The fixed foot of a hanging six-axis robot arm.

Datum: mounting face and first axis; z toward the arm.
- Mounting pad: four M20 threads on a 305 mm circle at 45°, two 12 mm dowels on it at ±y.
- Reducer output at z = 95: 150 mm hub, six M10 threads on a 118 mm circle at 45, 75, 165, 195, 285 and 315°, one 6 mm pin on it at +x. Its case, 222 mm across, turns above; the turning housing starts at z = 162.
- A 50 mm cable tube with a 64 × 3 mm collar stands on the axis, collar against the reducer.
- Connector panel at x = −180, z = 56: M4 screws 120 × 56 mm apart. A 113 × 41 mm circuit board with 4 mm corners, 50 mm behind it at y = −18, enters with it; its screw heads reach 56 mm behind the panel.
- Cables enter through the mounting face, on the axis and at y = 80, and are clamped inside.
- An M16 stop bolt at z = 145, on the −x side, takes 8.4 kN.
- The dog that meets it turns outside the drum, 137 mm from the axis. At zero it stands at +x, and a 4 mm gauge pin goes through it into the drum at z = 145.
- Tilting moment 1.2 kN m, axis torque 1.2 kN m, peak.
- Grinding dust.
- 80 a year.

The part is a drum with a floor across it: reducer above, cables below. At 80 a year that is a sand casting in ductile iron, stiff and tough enough for the stop's blows. One core forms both rooms, joined through the hole in the floor, and the connector window.

The rooms are 230 mm across, so the 222 mm reducer case turns free. Walls are about 8 to 12 mm. The floor lies between z = 80 and 99 and has the 150 mm seat, the tube's bore and O-ring recesses milled in. The drum ends at z = 160, 2 mm below the turning housing.

The foot is 350 mm across and 22 mm thick under the screw heads. The 1.2 kN m tilt turns with the arm. At worst it lies along two opposite bolts, 305 mm apart, and pulls one M20 with 3.9 kN.

The window is 152 × 44 mm. The 41 mm board has 1.5 mm above and below, but only 0.5 mm at the window's 8 mm corners, and a sand-cast window strays by more. So the core leaves the window 2 mm small all round, and it is milled to 152 × 44 mm, 60 mm deep, to clear the board's screw heads too. Behind that it stays as cast, 148 × 40 mm. A boss behind the stop bolt gives its M16 thread 16 mm. Below the floor two M5 threads hold the cable clamp. Apart from the window, only seats, faces and holes are machined.

The model, in FreeCAD:

```python
"""Arm base."""

import math
import FreeCAD as App
import Part
from FreeCAD import Vector

PITCH = {3: 0.5, 4: 0.7, 5: 0.8, 6: 1, 8: 1.25, 10: 1.5, 12: 1.75, 16: 2, 20: 2.5}
TAP_DRILL = {3: 2.5, 4: 3.3, 5: 4.2, 6: 5, 8: 6.8, 10: 8.5, 12: 10.2, 16: 14, 20: 17.5}
CLEARANCE = {3: 3.4, 4: 4.5, 5: 5.5, 6: 6.6, 8: 9, 10: 11, 12: 13.5, 16: 17.5, 20: 22, 24: 26}
COUNTERBORE = {3: 6.5, 4: 8, 5: 10, 6: 11, 8: 15, 10: 18, 12: 20, 16: 26, 20: 33}
LEAD_IN = 0.5
DRAFT = 1.5
WAYS = {"+X": (1, 0, 0), "-X": (-1, 0, 0), "+Y": (0, 1, 0), "-Y": (0, -1, 0), "+Z": (0, 0, 1), "-Z": (0, 0, -1)}
CENTRE = [(0, 0)]


def plane(origin, x_dir, z_dir):
    return App.Placement(origin, App.Rotation(x_dir, z_dir.cross(x_dir), z_dir, "ZXY"))


def facing(way, x=0, y=0, z=0):
    """The plane through a point that looks along an axis."""
    return plane(Vector(x, y, z), Vector(0, 1, 0) if "X" in way else Vector(1, 0, 0), Vector(*WAYS[way]))


def shifted(on, x=0, y=0, z=0):
    """The plane moved along its own axes."""
    return on * App.Placement(Vector(x, y, z), App.Rotation())


def polar(radius, angle):
    return radius * math.cos(math.radians(angle)), radius * math.sin(math.radians(angle))


def circle_of(diameter, count, start=None):
    start = 180 / count if start is None else start
    return [polar(diameter / 2, start + 360 * k / count) for k in range(count)]


def corners(width, height, x=0, y=0):
    return [(x + u * width / 2, y + v * height / 2) for u, v in ((-1, -1), (1, -1), (1, 1), (-1, 1))]


class Holes:
    """Like holes in one face. m: their screw; sink: the depth of their counterbore."""

    def __init__(self, kind, on, at, d, depth, through=True, m=0, sink=0):
        self.kind, self.on, self.at = kind, on, at
        self.d, self.depth, self.through = d, depth, through
        self.m, self.sink = m, sink


def clear(on, at, m, depth, sink=0):
    return Holes("drilled", on, at, CLEARANCE[m], depth, True, m, sink)


def tapped(on, at, m, depth, through=False):
    return Holes("tapped", on, at, m, depth, through, m)


def reamed(on, at, d, depth, through=False):
    return Holes("reamed", on, at, d, depth, through)


def seat(on, d, depth, through=False):
    """A bored seat with a lead-in."""
    return Holes("seat", on, CENTRE, d, depth, through)


def recess(on, d, depth, through=False):
    return Holes("recess", on, CENTRE, d, depth, through)


# hollow cycloidal reducer size 50C with centre gear and pinion, 125:1, 490 Nm
J1_HUB, J1_HUB_CIRCLE, J1_HUB_M = 150, 118, 10
HUB_ANGLES = (45, 75, 165, 195, 285, 315)  # three pairs, between the crankshafts
PILOT_DEPTH = 4
HUB_DOWEL = 6
DOWEL_LENGTH = 16
COLLAR_SEAL = 66
SEAL_GROOVE = (2.6, 1.6)  # wide, deep: the cord is squeezed by a fifth
ZERO_PIN, ZERO_DEPTH = 4, 6  # for the gauge pin that sets the first axis to 0 degrees
BASE_HEIGHT, BASE_FLANGE, BASE_FOOT, BASE_CIRCLE, BASE_DOWEL = 160, 350, 22, 305, 12
BASE_OUTLINE = [(0, 0), (BASE_FLANGE / 2, 0), (BASE_FLANGE / 2, 22, 4), (125, 28, 8), (123, 112, 40), (134, 140, 30), (135, BASE_HEIGHT), (0, BASE_HEIGHT)]
BASE_ROOM, DECK_UNDER, DECK_Z = 230, 80, 95
PANEL_X, PANEL_Z, PANEL_WINDOW = -180, 56, (152, 44)
WINDOW_CORNER, WINDOW_STOCK, WINDOW_DEPTH = 8, 2, 60  # the core leaves the stock all round; it is milled off to past the circuit board's screw heads
PANEL_BOSS = (178, 84, 14)  # wide, high, corner
PANEL_SCREWS = corners(120, 56)
BASE_CLAMP_SCREWS = [(-22, 0), (22, 0)]
BASE_CLAMP_BACK, BASE_CLAMP_TURN = 48, 25  # how far it stands before the fixed leg of the J1 loop, and its heading
LOOP_SPAN = 80  # the harness's J1 loop: from its fixed leg to the one that twists on the axis
STOP_Z, STOP_SEAT, STOP_BUFFER, STOP_BOSS = 145, 131, (24, 24), (36, 115)  # J1's stop, just outside its range
TUBE_D = 50
TUBE_COLLAR = (64, 3)
BASE_BOLTS = clear(facing("+Z", z=30), circle_of(BASE_CIRCLE, 4), 20, 30, 30 - BASE_FOOT)
BASE_DOWELS = circle_of(BASE_CIRCLE, 2, 90)


def outline(points):
    """A polygon's face; a third number rounds that corner."""
    places = [Vector(p[0], p[1], 0) for p in points]
    arcs = []
    for k, corner in enumerate(places):
        if len(points[k]) < 3:
            arcs.append((corner, None, corner))
            continue
        radius = points[k][2]
        before = (places[k - 1] - corner).normalize()
        after = (places[(k + 1) % len(places)] - corner).normalize()
        half = before.getAngle(after) / 2
        length = radius / math.tan(half)
        middle = corner + (before + after).normalize() * (radius / math.sin(half) - radius)
        arcs.append((corner + before * length, middle, corner + after * length))
    edges = []
    for k, (start, middle, end) in enumerate(arcs):
        edges.append(Part.LineSegment(arcs[k - 1][2], start).toShape())
        if middle is not None:
            edges.append(Part.Arc(start, middle, end).toShape())
    return Part.Face(Part.Wire(edges))


def turned(points):
    """Revolves an outline of (radius, height) about the Z axis."""
    section = outline(points)
    section.rotate(Vector(0, 0, 0), Vector(1, 0, 0), 90)
    return section.revolve(Vector(0, 0, 0), Vector(0, 0, 1), 360)


def rounded_rectangle(width, height, corner):
    return outline([(x, y, corner) for x, y in corners(width, height)])


def drill_depth(holes):
    """How deep the drill's full diameter goes: on past a blind thread or reamed hole."""
    return holes.depth + (0 if holes.through else 3 * PITCH[holes.m] if holes.kind == "tapped" else 1)


def drill_size(holes):
    return {"tapped": TAP_DRILL.get(holes.m), "reamed": holes.d - 0.15}.get(holes.kind, holes.d)


def drill(part, *patterns):
    for h in patterns:
        r, core = h.d / 2, drill_size(h) / 2
        mouth = [(r + LEAD_IN, 0), (r, -LEAD_IN)] if h.kind == "seat" else [(r, 0)]
        if h.sink:
            mouth = [(COUNTERBORE[h.m] / 2, 0), (COUNTERBORE[h.m] / 2, -h.sink), (r, -h.sink)]
        floor = [(r, -h.depth), (0, -h.depth)]
        if not h.through and h.kind in ("tapped", "reamed"):
            point = (0, -drill_depth(h) - core * math.tan(math.radians(20)))
            if h.kind == "tapped":
                floor = [(r, -h.depth), (core, -h.depth), (core, -drill_depth(h)), point]
            else:
                floor = [(r, -drill_depth(h)), point]
        cutter = turned([(0, 0)] + mouth + floor)
        for x, y in h.at:
            part = part.cut(cutter.transformed(shifted(h.on, x, y).toMatrix()))
    return part


def drafted(radius, length):
    """The radius at that length from the parting."""
    return radius - abs(length) * math.tan(math.radians(DRAFT))


def drafted_pad(width, height, corner):
    """A rounded rectangle that narrows from the parting, x = 0, toward both ends."""
    end = drafted(height / 2, width / 2)
    return outline([(0, -height / 2), (width / 2, -end, corner), (width / 2, end, corner), (0, height / 2), (-width / 2, end, corner), (-width / 2, -end, corner)])


def seal_seat(on, bore):
    """A shallow recess whose rim backs an O-ring."""
    return recess(on, bore + 2 * SEAL_GROOVE[0], SEAL_GROOVE[1])


def zero_hole(on, depth=ZERO_DEPTH, through=False):
    return reamed(on, CENTRE, ZERO_PIN, depth, through)


DECK, COLLAR_SEAT = facing("+Z", z=DECK_Z), facing("+Z", z=DECK_Z - TUBE_COLLAR[1])
BASE_TOP_CUTS = [seat(shifted(DECK, z=PILOT_DEPTH), J1_HUB, PILOT_DEPTH), seal_seat(DECK, COLLAR_SEAL), recess(DECK, TUBE_COLLAR[0] + 1, TUBE_COLLAR[1]), seal_seat(COLLAR_SEAT, TUBE_D),
                 seat(shifted(COLLAR_SEAT, z=-SEAL_GROOVE[1]), TUBE_D, DECK_Z - TUBE_COLLAR[1] - DECK_UNDER, True), reamed(DECK, [(J1_HUB_CIRCLE / 2, 0)], HUB_DOWEL, DOWEL_LENGTH / 2)]
J1_HUB_SCREWS = clear(facing("-Z", z=DECK_UNDER - 2), [polar(J1_HUB_CIRCLE / 2, a) for a in HUB_ANGLES], J1_HUB_M, DECK_Z - DECK_UNDER + 2, 3)
BASE_DOWEL_HOLES = reamed(facing("-Z"), BASE_DOWELS, BASE_DOWEL, 14)
PANEL_FACE = facing("-X", PANEL_X, 0, PANEL_Z)
BASE_PANEL_CUTS = [tapped(PANEL_FACE, PANEL_SCREWS, 4, 10)]
STOP_FACE = facing("-X", -STOP_SEAT, 0, STOP_Z)
BASE_STOP_CUTS = [recess(shifted(STOP_FACE, z=5), STOP_BUFFER[0] + 2, 5), tapped(STOP_FACE, CENTRE, 16, STOP_SEAT - STOP_BOSS[1], True)]
BASE_CLAMP_SEAT = plane(Vector(0, LOOP_SPAN, DECK_UNDER) - Vector(*polar(BASE_CLAMP_BACK, BASE_CLAMP_TURN), 0), Vector(*polar(1, BASE_CLAMP_TURN + 90), 0), Vector(*WAYS["-Z"]))
BASE_CLAMP_THREADS = tapped(BASE_CLAMP_SEAT, BASE_CLAMP_SCREWS, 5, 8)
BASE_ZERO = zero_hole(facing("+X", BASE_OUTLINE[-2][0], 0, STOP_Z), ZERO_DEPTH + 1)


def base_skin():
    pad = drafted_pad(*PANEL_BOSS).transformed(PANEL_FACE.toMatrix())
    pad = pad.extrude(Vector(-40 - PANEL_X, 0, 0))
    return pad.fuse(turned(BASE_OUTLINE)).removeSplitter()


def base_room(reach=1):
    """What the core forms; it runs on by reach past the machined faces."""
    r, deck = BASE_ROOM / 2, DECK_Z + PILOT_DEPTH
    room = turned([(0, -reach), (r, -reach), (r, DECK_UNDER, 8), (20, DECK_UNDER), (20, deck), (r, deck, 8), (r, 125, 20), (r + 8, 146, 20), (r + 8, BASE_HEIGHT + reach), (0, BASE_HEIGHT + reach)])
    window = rounded_rectangle(*[size - 2 * WINDOW_STOCK for size in PANEL_WINDOW], WINDOW_CORNER - WINDOW_STOCK)
    window = window.transformed(shifted(PANEL_FACE, z=reach).toMatrix())
    room = room.fuse(window.extrude(Vector(reach - 50 - PANEL_X, 0, 0))).removeSplitter()
    boss = Part.makeCylinder(STOP_BOSS[0] / 2, STOP_SEAT - STOP_BOSS[1], Vector(-STOP_BOSS[1], 0, STOP_Z), Vector(-1, 0, 0))
    return room.cut(boss)


base = base_skin().cut(base_room())
# the milled part of the window
window = rounded_rectangle(*PANEL_WINDOW, WINDOW_CORNER).transformed(PANEL_FACE.toMatrix())
base = base.cut(window.extrude(Vector(WINDOW_DEPTH, 0, 0))).removeSplitter()
base = drill(base, *BASE_TOP_CUTS, BASE_BOLTS, J1_HUB_SCREWS, BASE_DOWEL_HOLES, *BASE_PANEL_CUTS, *BASE_STOP_CUTS, BASE_CLAMP_THREADS, BASE_ZERO)

result = base.removeSplitter()
Part.show(result)
```
